Between the second impeller of a water pump and the motor bracket, a plate must separate the stage's outlet pressure from the water returning inward to the impeller's 40 mm eye, and take the whirl out of that water. From the plate's face toward the impeller as datum, the impeller's 46 mm neck reaches 7.5 mm in, the pump body's 152 mm bore ends at 6.2 mm and opens to 170 mm, and the bracket's flat face lies at 16 mm, with a 4 mm dowel standing 6 mm out of it, 68 mm from the axis. The stage adds 3 bar, which pushes the plate toward the bracket with about 4.9 kN; the water is cold and clean, and 10,000 plates are needed a year.

The 4.9 kN has to reach the bracket without bending the plate much, so the parts that guide the water also carry the load. Six radial ribs, 6 mm wide and 10 mm high, stand on a 6 mm disc and bear on the bracket's face. They also stop the water whirling. Iron, sand cast with ribs and disc in one, needs only turning, one drilled hole and paint.

The bore is 46.5 mm, 0.25 mm clear of the neck all round. A groove in the rim takes a 2.5 mm O-ring squeezed to 2 mm, which seals wherever the plate sits along the bore. The 158 mm flange stays 0.3 mm off the body's step, so the plate never holds the casing joint open. It also leaves a 6 mm ring for the water to pass. A post with a 4.3 mm hole fits over the dowel and stops the plate turning.

The part in build123d (millimetres):

```python
"""Stage plate."""

from build123d import *

STOCK = 2
RECESS_L = 7
SPIGOT_PLAY = 0.03
ORING_SET = 2
REBATE_L = 3.3
COVER_L = 21
BODY_FRONT = 30
BODY_SHOULDER = 19
PLATE_Z, PLATE_R, PLATE_T, PLATE_GROOVE_Z, FLANGE_R, FLANGE_Z, FLANGE_T = 10, 76, 6, 1.5, 79, 6.5, 2  # stage plate
PIN_AT = (-68, 0)
PIN_D = 4
NECK_R = 23
RUN_GAP = 0.25
BODY_X = COVER_L - RECESS_L + BODY_FRONT
BRACKET_X = BODY_X + BODY_SHOULDER + RECESS_L
PLATE_L = BRACKET_X - BODY_X - PLATE_Z
UP = (Align.CENTER, Align.CENTER, Align.MIN)
CUT = Mode.SUBTRACT


def outline(*corners, on=Plane.XZ):
    with BuildSketch(on) as sketch:
        Polygon(*[c[:2] for c in corners], align=None)
        for c in corners:
            if len(c) == 3:
                fillet(sketch.vertices().sort_by_distance((*c[:2], 0))[0], c[2])
    return sketch.sketch


def ring(bore, outside, length):
    with BuildPart() as part:
        Cylinder(outside / 2, length, align=UP)
        Hole(bore / 2)
    return part.part


def plate_casting():
    rim = FLANGE_Z + FLANGE_T
    with BuildPart() as plate:
        revolve(outline((21, -STOCK), (FLANGE_R + STOCK, -STOCK), (FLANGE_R + 1.6, rim), (70, rim), (64, PLATE_T, 5), (21.3, PLATE_T)))
        with BuildSketch(Plane.XY.offset(PLATE_T)):  # return ribs, and the post for the pin
            with PolarLocations(48, 6, 30):
                SlotOverall(40, 6)
            with Locations(PIN_AT):
                Circle(6.5)
        extrude(amount=PLATE_L - PLATE_T + STOCK, taper=2)
    return plate.part


bore, fit, groove = NECK_R + RUN_GAP, PLATE_R - SPIGOT_PLAY, PLATE_R - ORING_SET
with BuildPart() as plate:  # sealed at its rim; the second stage presses its ribs against the bracket
    add(plate_casting())
    revolve(outline((bore, 0), (fit, 0), (fit, FLANGE_Z), (FLANGE_R, FLANGE_Z), (FLANGE_R, PLATE_L), (bore, PLATE_L)), mode=Mode.INTERSECT)
    with Locations((0, 0, PLATE_GROOVE_Z)):
        add(ring(2 * groove, 2 * FLANGE_R, REBATE_L), mode=CUT)
    with Locations((*PIN_AT, PLATE_L)):
        Hole(PIN_D / 2 + 0.15, 8)

result = plate.part
```
